- Swinging carrier for a robot's right drive wheel and one castor.
- Datum: wheel axle, and the motor's mounting plane. Forward, up and outboard are positive; mm.
- Motor behind the plane, wheel reducer in front: 50 pilot, four M5 on a 49.5 square, clamped through this part.
- Hinge hub: steel, 34 across, at 125 forward, axle height.
- Castor: vertical axis 218 forward, 57 inboard, trail 15. Its top plate meets this part at axle height, with four M6 on 38 x 56.
- Spring lug: steel, 20 wide tab at 225 forward, underside 43 up. It pushes up with 100 N.
- Chassis wall: outer face 4 inboard, with a window 180 to 256 forward, from 5.5 below to 12.9 above the axle. Its edges must stop the swing at ±2.5 degrees.
- Loaded: wheel 204 N, castor 141 N, more over 5 mm steps.
- 1,000 a year.

Wheel, hinge and spring lug all fasten to one upright plane, and only the castor needs a level face inboard. One laser-cut plate with one bend gives both. It is 6.35 mm S235, which welds to hub and lug and is thick enough to tap M6 for the castor.

The pad is 64 mm long and passes through the chassis window. Its front edge is 125 mm from the hinge, so it moves 125 x sin 2.5° = 5.5 mm before it meets the window's edge. The rocker needs no other stop.

With the castor turned inboard, its 141 N acts about 75 mm from the plate's middle: 141 x 75 / (64 x 6.35² / 6) = 25 MPa in the pad. The bend ends in a relief with a 6 mm corner radius, because stress gathers where pad and upright plate part. That spot is to be tested on a step.

A shallow notch in the top edge sets the spring lug before welding.

The model, in CadQuery:

```python
"""Right rocker, drawn in the robot's place: x = 0 and z = 65 on the wheel's axle, y = 165 on the motor's mounting plane. Forward is -x, outboard +y, up +z."""

import math
import cadquery as cq

HEAVY = 6.35
HEAVY_R = 8
CLEAR = {3: 3.4, 4: 4.5, 5: 5.5, 6: 6.6, 8: 9, 10: 11}
TAB, TAB_PLAY = 20, 0.2  # tabs that locate welded sheets
WHEEL_R = 65
AXLE_Z = WHEEL_R
ROCKER_Y = 165
HINGE_X = -125
CHEEK_WINDOW = (-96, -48, 56, 92)
ROCKER_OUT = ROCKER_Y + HEAVY
PAD_X, PAD_Y = (-250, -186), 72
ROCKER_R, PAD_RELIEF = 6, 24  # corners of the cheek; the pad's bend ends in a round relief, whose corner lies that far over it
HINGE_HUB_D = 34
SPRING_X = HINGE_X - 100
LUG_Z = 108
CASTOR_X = 218
CASTOR_Y = 108
CASTOR_H = 65
CASTOR_HOLES = (38, 56)
SERVO = 60
SERVO_PILOT = 50
SERVO_PCD = 70
SERVO_HOLE = SERVO_PCD / math.sqrt(2)
FAR = 800


def corners(size, x=0, y=0):
    return [(x + a * size[0] / 2, y + b * size[1] / 2) for a, b in ((1, 1), (-1, 1), (-1, -1), (1, -1))]


def square(pitch, x=0, y=0):
    return corners((pitch, pitch), x, y)


def patch(u0, u1, v0, v1):
    """A plate of the cheek's thickness from u0 to u1 in x and v0 to v1 in z."""
    return side(ROCKER_OUT).moveTo((u0 + u1) / 2, (v0 + v1) / 2).rect(u1 - u0, v1 - v0).extrude(HEAVY)


def top(z):
    """Planes to sketch on and drill from: top faces +z with (x, y), rear +x with (y, z), side -y with (x, z)."""
    return cq.Workplane("XY", origin=(0, 0, z))


def rear(x):
    return cq.Workplane("YZ", origin=(x, 0, 0))


def side(y):
    return cq.Workplane("XZ", origin=(0, y, 0))


knee = CASTOR_H + HEAVY + HEAVY_R
half, high = SERVO / 2 + 6, AXLE_Z + 45

cheek = (
    side(ROCKER_OUT)
    .polyline([
        (PAD_X[0], knee), (PAD_X[1], knee), (PAD_X[1], knee + PAD_RELIEF), (HINGE_X - 25, AXLE_Z - 27), (-60, AXLE_Z - 27), (-half, AXLE_Z - half),
        (half, AXLE_Z - half), (half, AXLE_Z + half), (-half, AXLE_Z + half), (-70, high), (PAD_X[0] + 8, high), (PAD_X[0], high - 8),
    ])
    .close()
    .extrude(HEAVY)
    .edges("|Y")
    .filter(lambda e: e.Center().x > PAD_X[0] + 1 and abs(e.Center().z - knee) > 1)
    .fillet(ROCKER_R)
    .cut(patch(*CHEEK_WINDOW).edges("|Y").fillet(12))
    .cut(patch(SPRING_X - (TAB + TAB_PLAY) / 2, SPRING_X + (TAB + TAB_PLAY) / 2, LUG_Z, FAR))  # notch for the spring lug
)

# pad for the castor
pad = (
    rear(PAD_X[0])
    .moveTo(ROCKER_OUT, knee + 4)
    .lineTo(ROCKER_OUT, knee)
    .tangentArcPoint((ROCKER_Y - HEAVY_R, CASTOR_H), relative=False)
    .lineTo(PAD_Y, CASTOR_H)
    .lineTo(PAD_Y, CASTOR_H + HEAVY)
    .lineTo(ROCKER_Y - HEAVY_R, CASTOR_H + HEAVY)
    .tangentArcPoint((ROCKER_Y, knee), relative=False)
    .lineTo(ROCKER_Y, knee + 4)
    .close()
    .extrude(PAD_X[1] - PAD_X[0])
)

rocker = (
    cheek.union(pad)
    .copyWorkplane(side(ROCKER_Y))
    .pushPoints([(0, AXLE_Z)])
    .hole(SERVO_PILOT, HEAVY)
    .copyWorkplane(side(ROCKER_Y))
    .pushPoints(square(SERVO_HOLE, 0, AXLE_Z))
    .hole(CLEAR[5], HEAVY)
    .copyWorkplane(side(ROCKER_Y))
    .pushPoints([(HINGE_X, AXLE_Z)])
    .hole(HINGE_HUB_D + 0.2, HEAVY)
    .copyWorkplane(top(CASTOR_H + HEAVY))
    .pushPoints(corners(CASTOR_HOLES, -CASTOR_X, CASTOR_Y))
    .hole(6, HEAVY)
)

result = rocker
```
